This plate carries a knee pad of a patient lift on the end of its slide bar. Seen from the bar's side, the datum is the pad's middle; x across, y up.

- Bar: aluminium tube, 25 mm square, ending square against this plate, centred at x 0, y −35.
- Two M6 carriage bolts clamp the pad at x 14, y 2 and at x −4, y −61. Their necks are 6 mm square and stand 1 mm proud of the pad's slotted backing plate, into this one.
- The pad can be set lower by loosening the two nuts, which lie on the bar's side.
- Load: 500 N from the shin, at worst all of it at the upper bolt.
- It is wiped daily. 800 a year.

The bar is aluminium, so I make the plate of weldable 5052 and weld it across the bar's end. The outline is laser-cut and runs like a band round the two bolts and the bar. It leaves about 4 mm of land beside the bar for the weld.

The upper bolt is 24.5 mm above the bar's top face. If it took the whole 500 N, the plate would bend there with 12.3 N m. It is 37 mm wide at that line, so 5 mm of thickness gives a section modulus of 154 mm³ and 80 MPa. Beside a weld 5052 stands about 85 MPa, so I go no thinner.

The bolt holes are 6.5 mm squares. In a round clearance hole the necks would not enter, and would hold the two plates 1 mm apart. A laser cuts a square as easily as a circle.

The part in OpenSCAD (millimetres):

```openscad
// Bar plate.

$fn = 96;

PLATE = 5;
SLEEVE_Z = 545;
PAD_Z = 580;
PAD_CLAMPS = [[14, 2], [-4, -61]];  // from the pad's middle
BOLT_NECK = 6;
eps = 0.01;

middle = SLEEVE_Z - PAD_Z;

// A band drawn round circles [x, y, radius].
module wrapped(circles) {
    hull()
        for (c = circles)
            translate([c[0], c[1]])
                circle(r = c[2]);
}

module plate() {
    difference() {
        linear_extrude(height = PLATE)
            wrapped([
                [PAD_CLAMPS[0][0], PAD_CLAMPS[0][1], 9],
                [-12, middle + 12, 5],
                [-12, middle - 12, 5],
                [PAD_CLAMPS[1][0], PAD_CLAMPS[1][1], 8],
                [12, middle - 12, 5]
            ]);
        for (p = PAD_CLAMPS)  // for the square necks of DIN 603 bolts
            translate([p[0], p[1], -eps])
                linear_extrude(height = PLATE + 2 * eps)
                    square(BOLT_NECK + 0.5, center = true);
    }
}

plate();
```
